Four fixed fins at the tail of a drone meet in this core, which sits inside the closed tail skin behind a flat cross wall. Taking the wall's rear face on the fins' common axis as datum, two M3 screws come through the wall 8 mm left and right of the axis; the fins stand at 45 degrees to the horizontal, and each ends in a tang 38 mm long and 4.6 mm thick, centred 31 mm behind the datum and reaching in to 4 mm from the axis, with the fin proper starting at 16 mm. The skin leaves 20 mm round the axis as far as 60 mm back, the fins slide in from outside once the core is in place, and wind loads each with about 2 N, 140 mm from the axis; we need 20 cores a year.

The core has to fix four angles at once and take fins pushed in blind through the skin. A cylinder with four deep pockets does both, and sintered PA12 makes the narrow pockets in one piece. It stays bare, which suits the glue.

It is 31 mm across, so the tangs are held over 11.5 mm and the fins' roots just clear it. The bending, 2 N · 0.125 m = 0.25 N m, is small for 38 mm long pockets. These are 0.15 mm larger than the tang on each side, for the glue line. The length is 53 mm: about 12 mm ahead of the pockets holds two threaded inserts in holes 8 mm deep, and about 3 mm closes them behind. Two 5 mm holes run through above and below the axis.

The model, in CadQuery:

```python
"""Fin hub, drawn in its place on the drone: the datum is at (0, 376, 349), y points to the rear and z up."""

import cadquery as cq

BOND = 0.15  # glue line
FIN_Z = 349
TANG_Y, TANG, TANG_FROM = 407, (38, 4.6), 4
FORMER_Y, FIN_HUB_D, FIN_HUB_END, FIN_HUB_SCREW = 376, 31, 429, 8

FORMER = cq.Plane(origin=(0, FORMER_Y, FIN_Z), xDir=(1, 0, 0), normal=(0, 1, 0))
SLOT = (TANG[0] + 2 * BOND, TANG[1] + 2 * BOND)

hub = (
    cq.Workplane(FORMER)
    .circle(FIN_HUB_D / 2)
    .extrude(FIN_HUB_END - FORMER_Y)
    .pushPoints([(-FIN_HUB_SCREW, 0), (FIN_HUB_SCREW, 0)])
    .circle(2)
    .cutBlind(8)  # INSERT M3
    .pushPoints([(0, -10), (0, 10)])
    .circle(2.5)
    .cutBlind(FIN_HUB_END - FORMER_Y)
)

slots = (
    cq.Workplane(FORMER)
    .workplane(offset=TANG_Y - FORMER_Y - SLOT[0] / 2)
    .polarArray(TANG_FROM + FIN_HUB_D / 2, 45, 360, 4)
    .rect(FIN_HUB_D, SLOT[1])
    .extrude(SLOT[0])
)

result = hub.cut(slots)
```
